- Pivot for the hood of an outdoor grill, one at each side.
- Datum: outer face of the grill's side wall, measured outward along the pivot axis.
- Side wall: 1.2 mm sheet with a 6.2 mm hole for an M6 screw, which fixes this part and does not turn.
- Hood end: 1.2 mm sheet with a 16.3 mm hole, its faces at 7.1 and 8.3. It swings 95° on this part and must be kept from moving outward.
- The hood is set over the walls first, so this part goes in from outside.
- Load: about 70 N on each pivot, when the 8 kg hood leans fully open.
- Rain, grease and heat; no regular oiling.
- Two per grill: 4,000 a year.

Stainless sheet turning on a stainless screw would gall and wear, so the hood swings on brass. C360 turns cleanly from bar, and bore, seat and collar come out true to each other in one chucking.

The seat is 16 mm across, 0.15 mm smaller all round than the hood's hole. With 70 N on 16 x 1.2 mm of sheet edge, the pressure is 3.7 MPa, low for dry brass at this slow movement.

The seat is 8.7 mm long and stands on the wall. The M6 screw clamps through the 6.2 mm bore, so it can be tightened fully while the hood keeps 0.4 mm of play under the collar. The collar is 25 mm across and 2 mm thick, and holds the hood's end from outside. A 0.5 mm chamfer on the inner end helps the bush find the hole.

The model, in CadQuery:

```python
"""Hood bush. It goes through the hood's end from outside, and is screwed fast to the wall."""

import cadquery as cq

T = 1.2
WIDTH = 635
OUT = WIDTH / 2
HOOD_X = 327
HOOD_BUSH, HOOD_BUSH_L, HOOD_BORE, COLLAR_D, COLLAR_T = 16, HOOD_X - T - OUT + 0.4, 6.2, 25, 2

bush = (
    cq.Workplane("XY")
    .circle(HOOD_BUSH / 2)
    .extrude(HOOD_BUSH_L)
    .faces("<Z")
    .edges()
    .chamfer(0.5)
    .faces(">Z")
    .workplane()
    .circle(COLLAR_D / 2)
    .extrude(COLLAR_T)
    .faces(">Z")
    .workplane()
    .hole(HOOD_BORE)
)

result = bush
```
